Job: hold two cameras as a stereo pair whose calibration survives bumps. The rover has two pairs, so we need 2 a year; one rides on a head that tilts at 60°/s.

Each camera is 29 x 29 x 50 mm, with a 27.8 mm round nose 6 long. In the middle of each side are two M3 threads, 6 deep, 8 and 28 mm behind the body's front face. A camera weighs 90 g, its lens 130 g. The lens hood is 62 mm across and ends 50 mm ahead of the nose's front end. Cables leave at the back.

Lens axes must be parallel and 100 mm apart. Lenses stay removable from the front.

The bench stands on a flat seat, the datum. The seat has four M4 threads, 7.5 deep, 20 mm apart across and 14 mm apart fore and aft, and they must be reached from above with the cameras in place. People will lift and bump this unit outdoors.

Any joint within the mount could shift, so both cameras sit in one block of 6061-T6. It is milled as a 6 mm bulkhead, 140 mm wide, with walls behind it, 45 mm deep in all.

Each camera slides into a rear pocket until its nose passes a 28 mm hole. Two M3 screws draw its side against the 5.5 mm end wall, which sets the 100 mm spacing. The pocket is 40 mm high, so its 5.5 mm corner radii clear the 29 mm body.

The lens axes lie 32 mm above the seat, which keeps the 31 mm hood radius just clear of it. A foot, 36 x 30 x 6, reaches forward between the lenses, so its four M4 screws stay in reach.

The middle is pocketed too, and three triangular windows leave braces in the bulkhead. Ears at the top corners rise to 72 mm and take a knock from above before the cameras do.

CAD program (build123d, mm):

```python
"""Stereo bench."""

from functools import cache
from build123d import *

CLEAR = {3: 3.4, 4: 4.5, 5: 5.5, 6: 6.6, 8: 9}
BASELINE, LENS_Z = 100, 32
BENCH_W, BENCH_H, BENCH_D, LEDGE_L, LEDGE_T = 140, 58, 45, 30, 6
BENCH_WEB = 6
CAMERA = 29
UP = (0, 0, 1)
LEFT = (0, -1, 0)
BOTH = (-1, 1)
ON_BASE = (Align.CENTER, Align.CENTER, Align.MIN)


def at(point, way=UP):
    """A place whose z axis points the given way: out of a hole, or from a screw's tip to its head."""
    return Plane(point, z_dir=way).location


def holes(places, d, depth):
    with Locations(*places):
        Hole(d / 2, depth)


def shape(points, plane=Plane.XY):
    """A sketch of straight lines; a third number rounds that corner."""
    area = sum(a[0] * b[1] - a[1] * b[0] for a, b in zip(points, points[1:] + points[:1]))
    with BuildSketch(plane) as sketch:
        Polygon(*[p[:2] for p in (points if area > 0 else points[::-1])], align=None)
        for x, y, radius in (p for p in points if len(p) > 2):
            fillet(sketch.vertices().sort_by_distance((x, y, 0))[0], radius)
    return sketch.sketch


def window(plane, across, heights, radius):
    with BuildSketch(plane) as sketch:
        with Locations((sum(across) / 2, sum(heights) / 2)):
            RectangleRounded(across[1] - across[0], heights[1] - heights[0], radius)
    return sketch.sketch


LEDGE_SCREWS = [at((i * 10, y, LEDGE_T)) for i in BOTH for y in (-8, -22)]
CAMERA_SCREWS = [at((i * BENCH_W / 2, y, LENS_Z), (i, 0, 0)) for i in BOTH for y in (14, 34)]


@cache
def make_stereo_bench():
    """-y is ahead: a braced bulkhead with a camera pocket at each end, guard ears on top and a foot in front."""
    w, h, wall = BENCH_W / 2, BENCH_H, BASELINE / 2 + CAMERA / 2
    half = [(36, 0), (w, 8), (w, h - 4, 6), (w + 8, h + 10, 3), (w + 1, h + 15, 3), (w - 14, h, 6)]
    with BuildPart() as part:
        extrude(shape(half + [(-p[0], *p[1:]) for p in half[::-1]], Plane.XZ), -BENCH_D)
        with Locations((0, BENCH_D / 2, h)):
            Box(2 * BENCH_W, BENCH_D - 16, h, align=ON_BASE, mode=Mode.SUBTRACT)
        with Locations((0, -LEDGE_L / 2, 0)):
            Box(36, LEDGE_L, LEDGE_T, align=ON_BASE)
        back = Plane.XZ.offset(-BENCH_D)
        for across, heights in (((-wall, 34 - wall), (12, 52)), ((wall - 34, wall), (12, 52)), ((-26, 26), (8, 53))):
            extrude(window(back, across, heights, 5.5), BENCH_D - BENCH_WEB, mode=Mode.SUBTRACT)
        for triangle in ([(-19, 51), (19, 51), (0, 33)], [(-24, 50), (-24, 14), (-4, 30)], [(24, 50), (24, 14), (4, 30)]):
            extrude(shape([(*p, 3) for p in triangle], Plane.XZ), -BENCH_WEB, mode=Mode.SUBTRACT)
        holes([at((i * BASELINE / 2, 0, LENS_Z), LEFT) for i in BOTH], 28, BENCH_WEB)
        holes(LEDGE_SCREWS, CLEAR[4], LEDGE_T)
        holes(CAMERA_SCREWS, CLEAR[3], w - wall)
    return part.part


result = make_stereo_bench()
```
